A quadcopter needs 6,000 rotor arms a year, one design for all four corners, each carrying a motor at (88, 70) mm from the craft's centre and clamped at its inner end between two flat plates that reach out to about (31, 26). M3 clamp screws stand at (7, 7) and (22, 25) and a fixed M3 screw at (15.25, 15.25), off which the arm must slide sideways without that screw being removed; the neighbouring arms begin at the centre lines x = 0 and y = 0. The motor, 28 mm across, has four M3 holes on a 16 mm circle and a 6 mm screw head at its centre, and pulls up with 16 N; the arm is the piece that breaks in crashes, so as a spare it must sell for under 8 euros.

Stiffness picks the sheet: woven carbon-fibre laminate, routed. The quadcopter's parts list says phenolic laminate and must be changed to carbon before sheet is ordered: phenolic cloth would be cheaper but only about an eighth as stiff. The spare's price is still to be costed.

The section is 13 x 6 mm. From the motor to the outer clamp screw is 80 mm, so the moment is 16 x 80 = 1,280 N mm. Beside that hole about 10.8 mm of width is left, which gives 20 MPa against roughly 600. The tip rises about 0.3 mm at full thrust.

Under the motor the arm widens to 24.8 mm, and it runs 24 mm past the axis, 10 beyond the motor's body, so the arm takes the knock. A 7 mm hole clears the centre screw.

At the root, a 3.8 mm notch open toward the middle lets the arm slide off the fixed screw. It leaves a neck about 5.5 mm wide, where the root's 1,280 / 22.5 = 57 N, some 11 mm away, makes about 19 MPa. Both faces are alike, so turning the arm over makes it fit the opposite hand.

The part in CadQuery (millimetres):

```python
"""Arm, drawn from the motor's axis and not the craft's centre: x outward along the arm, z = 0 at mid-thickness."""

import math
import cadquery as cq

MOTOR_X, MOTOR_Y = 88, 70  # 225 across the diagonal
ARM_CROSS = 10  # where an arm's axis meets the centre line
ARM_W, ARM_T = 13, 6
M3_CLEAR = 3.2
EDGE = 0.3
STACK = 30.5  # standard flight stack pattern
ARM_SCREWS = [(7, 7), (22, 25)]  # of the rear left arm
ROOT_NOTCH, ROOT_FINGER = 3.8, 6  # the arm slides off its stack screw, so it changes with the stack in place
ARM_PAD = [(-13, ARM_W / 2, 3), (-4.5, 12.4, 6), (5, 12.4, 6), (13.5, 5.5, 6), (24, 3.4, 3)]  # x, y, corner radius
SHAFT_RELIEF = 7  # under the motor's end screw
MOTOR_PCD = 16
ARM_ANGLE = math.degrees(math.atan2(MOTOR_Y - ARM_CROSS, MOTOR_X))


def polar(r, angle):
    return r * math.cos(math.radians(angle)), r * math.sin(math.radians(angle))


def rounded(corners):
    """A polygon of (x, y, corner radius)."""
    wire = cq.Wire.makePolygon([cq.Vector(x, y, 0) for x, y, _ in corners], close=True)
    for x, y, r in corners:
        corner = min(wire.Vertices(), key=lambda v: math.dist(v.toTuple(), (x, y, 0)))
        wire = wire.fillet2D(r, [corner])
    return wire


def both_edges(half):
    return half + [(x, -y, r) for x, y, r in reversed(half)]


def on_arm(x, y):
    """A point of the rear left quarter, in its arm's coordinates: from the motor, x outward."""
    dx, dy = x - MOTOR_X, y - MOTOR_Y
    c, s = polar(1, ARM_ANGLE)
    return dx * c + dy * s, dy * c - dx * s


MOTOR_HOLES = [polar(MOTOR_PCD / 2, 45 + 90 * k) for k in range(4)]


def arm_outline():
    half, gap = ARM_W / 2, 0.1
    near, far = (STACK - ROOT_NOTCH) / 2, (STACK + ROOT_NOTCH) / 2
    edge = ARM_CROSS + half / math.cos(math.radians(ARM_ANGLE)) + ROOT_FINGER * math.tan(math.radians(ARM_ANGLE))
    root = [(15, gap, 2), (gap, gap, 2), (gap, near, 1), (far, near, 1.8), (far, far, 1.8), (ROOT_FINGER, far, 1), (ROOT_FINGER, edge, 1)]  # the four roots butt
    return rounded(both_edges(ARM_PAD) + [(-78, -half, 20)] + [(*on_arm(x, y), r) for x, y, r in root])


def make_arm():
    holes = MOTOR_HOLES + [on_arm(*p) for p in ARM_SCREWS]
    return (
        cq.Workplane("XY")
        .add(arm_outline())
        .toPending()
        .pushPoints([(0, 0)])
        .circle(SHAFT_RELIEF / 2)
        .pushPoints(holes)
        .circle(M3_CLEAR / 2)
        .extrude(ARM_T)
        .translate((0, 0, -ARM_T / 2))
        .edges("%CIRCLE")
        .filter(lambda e: abs(e.radius() - M3_CLEAR / 2) < 1e-4)
        .chamfer(EDGE)
    )


result = make_arm()
```
